Job: hold the upper ends of a folding propeller's two blade pins, so that they don't stand as cantilevers.

Datum: rotor axis, x through both pins.

- Pins: 7.96 mm across, at x = ±21. Each pulls outward with up to 820 N at full speed.
- Below: 18 mm washers on the blades. Above: 16 mm disc springs, pressing with 125 N. Both need a flat face round each pin.
- Height available on the pins: 2.5 mm.
- The hub, 7 mm lower, is held to the motor by four M3 screws on a 23 mm circle, at 45° to x, with heads 5.7 across. They must come out with the propeller assembled, because it is balanced as a set.
- Rain; light weight at the rotor counts.
- 2,000 a year.

Two pins pull apart, so the piece is a flat tie. It is cut by laser from 2.5 mm 7075 sheet, and only the two 8 mm pivot holes are drilled and reamed, in a jig, because the pins bear there.

It is 18 wide with round ends, which matches the washers and covers the springs.

The hub's screws lie partly under the strap's edges. Four notches of 6.6 mm let the 5.7 heads through, so the balanced propeller comes off whole. There is also an 8 mm hole in the middle and a 5 mm hole on each side of it.

The weakest place is between a notch and a 5 mm hole, where 2.7 mm of metal is left on each side. That is 2 x 2.7 x 2.5 = 13 mm², and 820 N gives about 62 MPa. For 7075 this is low, which suits a part that is loaded at every start.

It is tumbled and anodised.

The model, in build123d:

```python
"""Hub strap."""

import math
from build123d import *

HUB_CIRCLE = 23
PIVOT_R = 21
PIVOT_D = 8
HUB_WIDTH = 18
HUB_DISC_D = 31
STRAP_THICK = 2.5
STRAP_HOLES = ((0, 8), (-10.5, 5), (10.5, 5))
STRAP_NOTCH_D = 6.6


def polar(radius, degrees):
    return radius * math.cos(math.radians(degrees)), radius * math.sin(math.radians(degrees))


def ring(radius, count, first=0):
    """Points evenly spaced on a circle."""
    return [polar(radius, first + 360 * k / count) for k in range(count)]


PIVOTS, HUB_SCREWS = [(PIVOT_R, 0), (-PIVOT_R, 0)], ring(HUB_CIRCLE / 2, 4, 45)


def hub_outline(disc=True):
    with BuildSketch() as sketch:
        SlotCenterToCenter(2 * PIVOT_R, HUB_WIDTH)
        if disc:
            Circle(HUB_DISC_D / 2)
            fillet(sketch.vertices().filter_by(lambda v: 1 < abs(v.X) < PIVOT_R - 1 and abs(v.Y) > 1), 4)
    return sketch.sketch


def strap_outline():
    with BuildSketch() as sketch:
        add(hub_outline(False))
        for x, d in STRAP_HOLES:
            with Locations((x, 0)):
                Circle(d / 2, mode=Mode.SUBTRACT)
        with Locations(HUB_SCREWS):  # the way for the hub's screws, so that a balanced propeller comes off whole
            Circle(STRAP_NOTCH_D / 2, mode=Mode.SUBTRACT)
    return sketch.sketch


with BuildPart() as part:
    extrude(strap_outline(), amount=STRAP_THICK)
    with Locations(PIVOTS):
        Hole(PIVOT_D / 2)

result = part.part
```
